In a six-pole servo motor this piece joins the magnets to the shaft and closes their magnetic circuit. From its front face, it fills 68 mm between two end plates. Four rows of six arc magnets, 54° wide, are glued round it; their inner faces lie on a 39.1 mm circle. Inside, it is pressed on a knurled shaft seat of 24.02 mm. Peak torque is 16 Nm, at up to 3,400 rpm. The magnets turn with the core, so its flux hardly changes, at about 0.9 T where it leaves the magnets. One goes in each motor, 3,000 a year.

Steady flux makes no eddy currents worth stopping, so one solid sleeve replaces a stack of sheets. Free-cutting 11SMnPb30 is magnetically soft enough and turns fast; the piece is drilled, turned and bored in one chucking, which keeps bore and outside true to each other.

The outside is 39.0 mm, leaving 0.05 mm for glue. With a 24 mm bore the wall is 7.5 mm. Half a pole's flux, from 9.2 mm of arc, passes through it at 0.9 × 9.2 / 7.5 = 1.1 T, well below saturation.

The press seat carries 16 / 0.012 = 1,330 N at its surface, under 0.3 MPa over its length. Both ends of the bore have a lead-in 0.5 mm deep and 1 mm long, so the sleeve can be pressed on either way round.

CAD program (OpenSCAD, mm):

```openscad
// Rotor core. One steel sleeve: the rotor's flux does not alternate.

$fn = 96;

LEAD_IN = 0.5;
CORE_SEAT_D = 24;
STACK_L = 68;
CORE_D = 39;

// Half sections (r, z), from the top down
CORE_OUTSIDE = [
    [CORE_D / 2 - 0.3, STACK_L],
    [CORE_D / 2, STACK_L - 0.3],
    [CORE_D / 2, 0.3],
    [CORE_D / 2 - 0.3, 0]
];
// From the bottom up
CORE_INSIDE = [
    [CORE_SEAT_D / 2 + LEAD_IN, 0],
    [CORE_SEAT_D / 2, 2 * LEAD_IN],
    [CORE_SEAT_D / 2, STACK_L - 2 * LEAD_IN],
    [CORE_SEAT_D / 2 + LEAD_IN, STACK_L]
];

module core() {
    rotate_extrude()
        polygon(concat(CORE_OUTSIDE, CORE_INSIDE));
}

core();
```
